The steel front of a stirrer's control box needs a smooth black face that hides the fixing holes in the metal and survives wiping with 70% ethanol. Its flat area is 182 x 237 mm. From the middle, across (to the left as one faces the box) and up: a display of 50.3 x 19 mm shows at (-37, 84), behind a clear 62 x 31 mm window that is stuck onto this face; a switch with a 23 mm bezel snaps into the steel at (65, -95), and its bezel must rest on the metal; a potentiometer's 7 mm threaded bush comes through at (-57, -92), with a 10 mm nut that clamps on top. 300 a year.

I choose black self-adhesive polycarbonate film, 0.5 mm thick: opaque enough to cover the holes, and thin enough to go under the potentiometer's nut. It is laser cut, so there is no die to pay for.

The outline fills the flat area, 182 x 237 mm, and stops where the steel begins to bend, since a film carried round the bend would lift. Its corners have a 2 mm radius, as sharp ones peel first when wiped.

The display's opening is 51.5 x 20.2 mm, which leaves the window a border of more than 5 mm to stick to. Around the switch I cut 24 mm, so the bezel sits on steel with 0.5 mm to spare all round. The potentiometer's hole is 7.3 mm, and its nut covers the edge.

The model, in OpenSCAD:

```openscad
// Front film, drawn from behind: z = 0 is the face that shows, the adhesive
// is on z = FILM_T, and +x is to the left as one faces the box.
// Cut it with the adhesive side up, or mirror the outline.

$fn = 96;

CASE_W = 190;
CASE_H = 245;
CASE_T = 2;
FILM_T = 0.5;
FILM_EDGE = 2;
DISPLAY_AT = [-37, 84];
DISPLAY_W = 50.3;
DISPLAY_H = 19;
SWITCH_AT = [65, -95];
SWITCH_BEZEL = 23;
POT_AT = [-57, -92];
POT_HOLE = 7.3;

module rounded_rectangle(w, h, r) {
    offset(r = r)
        square([w - 2 * r, h - 2 * r], center = true);
}

module panel_openings(switch_hole) {
    translate(DISPLAY_AT)
        square([DISPLAY_W + 1.2, DISPLAY_H + 1.2], center = true);
    translate(SWITCH_AT)
        circle(d = switch_hole);
    translate(POT_AT)
        circle(d = POT_HOLE);
}

module film() {
    linear_extrude(height = FILM_T)
        difference() {
            rounded_rectangle(CASE_W - 4 * CASE_T, CASE_H - 4 * CASE_T, FILM_EDGE);
            panel_openings(SWITCH_BEZEL + 1);
        }
}

film();
```
